Inside a seed-spreading drone's tank, four upright frames need tying together near the bottom, while the seed still falls through to a gate below.

Datum: the tank's axis and the frames' support faces, z = 0; the nose points to −y. Sizes in mm.

- Frames on the 45° lines: each has a support face from radius 108 to its upright at 123, and an M3 screw at radius 115.
- Below, with its roof at −0.3: a drive hood, 36 round on the axis, with a box 25 wide running forward to y = −91.
- A 45° hopper cone comes down through this part to its mouth at radius 75, z = −5. It is notched to suit. The mouth laps into a funnel, whose rim stands at radius 80, z = −0.3.
- Seed: grains up to 3 mm, 3 kg in all, or 110 N in a hard landing.
- Fertiliser dust and washing water.

20 a year.

The part lies in the seed, so it must not corrode, and grains should slide off it. Acetal does both. A flat 4 mm sheet cut by laser needs no tool at 20 a year. The 3.4 mm screw holes are narrower than the sheet is thick, so they are drilled afterwards.

A ring of 107 mm radius, only 4 mm wide, carries four ears that reach to radius 122.7. These sit on the frames' faces and stop 0.3 mm short of the uprights.

Across the ring runs a 26 mm bar. A 24 mm bar runs forward above the drive box, where seed couldn't fall anyway. Toward the rear there are a 76 x 42 mm block and two 15 mm bars. The open areas between them are many grains wide.

The bars needn't carry the seed alone. They sag by 0.3 mm and then rest on the drive hood or, as the two rear bars miss the hood, on the funnel's rim. Inside corners are rounded by 2 mm.

The part in FreeCAD (millimetres):

```python
"""Spider. Ring and cross that tie the four frames together; the notched hopper cone straddles the bars."""

import math
import FreeCAD as App
import Part
from FreeCAD import Vector

ARM_ANGLES = (45, 135, 225, 315)  # from +x toward +y: two at the rear, then two at the front
CLEAR = {2.5: 2.9, 2.9: 3.2, 3: 3.4, 4: 4.5}  # clearance holes
FRAME_IN = 123
SPIDER_T = 4
SPIDER_R = 107
SPIDER_RING = 4
SPIDER_BAR = 24
SPIDER_SCREW_R = 115
SPIDER_BLOCK, SPIDER_REAR_BAR = (76, 42), 15


def polar(radius, angle, side=0):
    """x and y of a point at that radius along a direction, and side to the left of it."""
    c, s = math.cos(math.radians(angle)), math.sin(math.radians(angle))
    return radius * c - side * s, radius * s + side * c


def on_arms(points):
    """Points given along and across one arm, repeated on all four."""
    return [polar(r, angle, side) for angle in ARM_ANGLES for r, side in points]


def holes(points, d):
    """Cylinders to cut round holes through the plate."""
    return [Part.makeCylinder(d / 2, SPIDER_T, Vector(x, y, 0)) for x, y in points]


def round_corners(plate, radius):
    """Fillet all the upright edges of a plate."""
    return plate.makeFillet(radius, [e for e in plate.Edges if e.BoundBox.ZLength > SPIDER_T / 2])


def rounded_polygon(points, radius):
    corners = [Vector(x, y, 0) for x, y in points]
    outline = Part.Face(Part.makePolygon(corners + corners[:1]))
    return round_corners(outline.extrude(Vector(0, 0, SPIDER_T)), radius)


def spider_bars(play=0):
    width = SPIDER_BAR + 2 + 2 * play
    cross = Part.makeBox(2 * SPIDER_R, width, SPIDER_T, Vector(-SPIDER_R, -width / 2, 0))
    width = SPIDER_BAR + 2 * play
    bars = [Part.makeBox(width, SPIDER_R, SPIDER_T, Vector(-width / 2, -SPIDER_R, 0))]
    bars.append(Part.makeBox(*SPIDER_BLOCK, SPIDER_T, Vector(-SPIDER_BLOCK[0] / 2, 0, 0)))
    width = SPIDER_REAR_BAR + 2 * play
    for side in (-1, 1):
        x = side * (SPIDER_BLOCK[0] - SPIDER_REAR_BAR) / 2
        bars.append(Part.makeBox(width, SPIDER_R, SPIDER_T, Vector(x - width / 2, 0, 0)))
    return cross.multiFuse(bars).removeSplitter()


windows = Part.makeCylinder(SPIDER_R - SPIDER_RING, SPIDER_T).cut(spider_bars())
windows = [round_corners(window, 2) for window in windows.Solids]

# the seam of the disc lies under the first tab
disc = Part.makeCylinder(SPIDER_R, SPIDER_T).rotated(Vector(0, 0, 0), Vector(0, 0, 1), ARM_ANGLES[0])
tab = rounded_polygon([(90, -30), (FRAME_IN - 0.3, -10), (FRAME_IN - 0.3, 10), (90, 30)], 3)
tabs = [tab.rotated(Vector(0, 0, 0), Vector(0, 0, 1), angle) for angle in ARM_ANGLES]
spider = disc.multiFuse(tabs).removeSplitter()
spider = spider.cut(windows + holes(on_arms([(SPIDER_SCREW_R, 0)]), CLEAR[3]))

result = spider
Part.show(result)
```
